The back of a 9 mm timing belt runs on the outer ring of a 6201 ball bearing (12 x 32 x 10 mm), and this part holds that bearing. Heights count from the top of the aluminium floor plate it stands on, which is 9.5 mm thick and may be drilled and tapped; nothing may stick out underneath. The belt's middle runs at 77 mm, and a cover closes the space at 101 mm. Pulleys 61 mm across stand 69 mm away on both sides. The belt pulls sideways with up to 200 N, and the bearing must not lean noticeably or the belt will wander. The room is dry. 600 are needed a year.

A 200 N pull at 77 mm makes this a short, stiff cantilever. I turn it in one piece from 303 stainless, which cuts freely and needs no plating. The body is 15.8 mm thick: 15.4 N m at its foot gives 40 MPa, and the top moves about 0.05 mm.

The foot is an M8 x 1 stud, 9 mm long, so it ends inside the 9.5 mm plate. An undercut lets the shoulder sit flat on the plate. Tilting on the shoulder's 7.9 mm radius pulls the 6.4 mm neck with 1,950 N, about 60 MPa. To keep the shoulder down against that, the stud must be tightened to about 6 N m, which clamps with some 3,750 N. A body round all over would give a spanner no hold for this torque, so two flats are milled on it, 13 mm across, between 55 and 63 mm height. The belt bends the post there with at most 4.4 N m, which gives 13 MPa, far less than at the foot.

At 72 mm the body steps down to a 12 mm seat, which puts the middle of the bearing at 77 mm. The seat ends 0.2 mm below the bearing's upper face, so a washer and an M5 screw in the end clamp the inner ring and not the post.

The part in build123d (millimetres):

```python
"""Idler post."""

from build123d import *

Z = Vector(0, 0, 1)
BELOW = (Align.CENTER, Align.CENTER, Align.MAX)
PITCH = {3: 0.5, 4: 0.7, 5: 0.8, 6: 1, 8: 1.25, 12: 1.75, 16: 1.5}
BELT_Z = 77
FLATS, FLATS_TOP, FLATS_H = 13, 63, 8  # size across the flats, their upper end and their height


def facing(points, way):
    """A place at each point, with its z along way."""
    return [Location(Plane(origin=p, z_dir=way)) for p in points]


def on(z, points, way=Z):
    return facing([(x, y, z) for x, y in points], way)


def drill(places, d, depth):
    with Locations(*places):
        Cylinder(d / 2, depth, align=BELOW, mode=Mode.SUBTRACT)


def tap(places, d, depth):
    """Blind thread, with its core hole three pitches deeper."""
    drill(places, d, depth)
    drill(places, d - PITCH[d], depth + 3 * PITCH[d])


def half_section(*points):
    """The section of a round piece, from (radius, z) corners."""
    with BuildSketch(Plane.XZ) as section:
        Polygon(*points, align=None)
    return section.sketch


CENTRE = [(0, 0)]

seat = BELT_Z - 5
with BuildPart() as post:
    revolve(half_section((0, -9), (3.2, -9), (4, -8.2), (4, -2), (3.2, -2), (3.2, 0), (7.9, 0), (7.9, seat), (6, seat), (6, seat + 9.3), (5.5, seat + 9.8), (0, seat + 9.8)), Axis.Z)
    tap(on(seat + 9.8, CENTRE), 5, 11)
    with Locations(*[(0, side * FLATS, FLATS_TOP) for side in (-1, 1)]):  # flats for the spanner that tightens the stud
        Box(16, FLATS, FLATS_H, align=BELOW, mode=Mode.SUBTRACT)

result = post.part
```
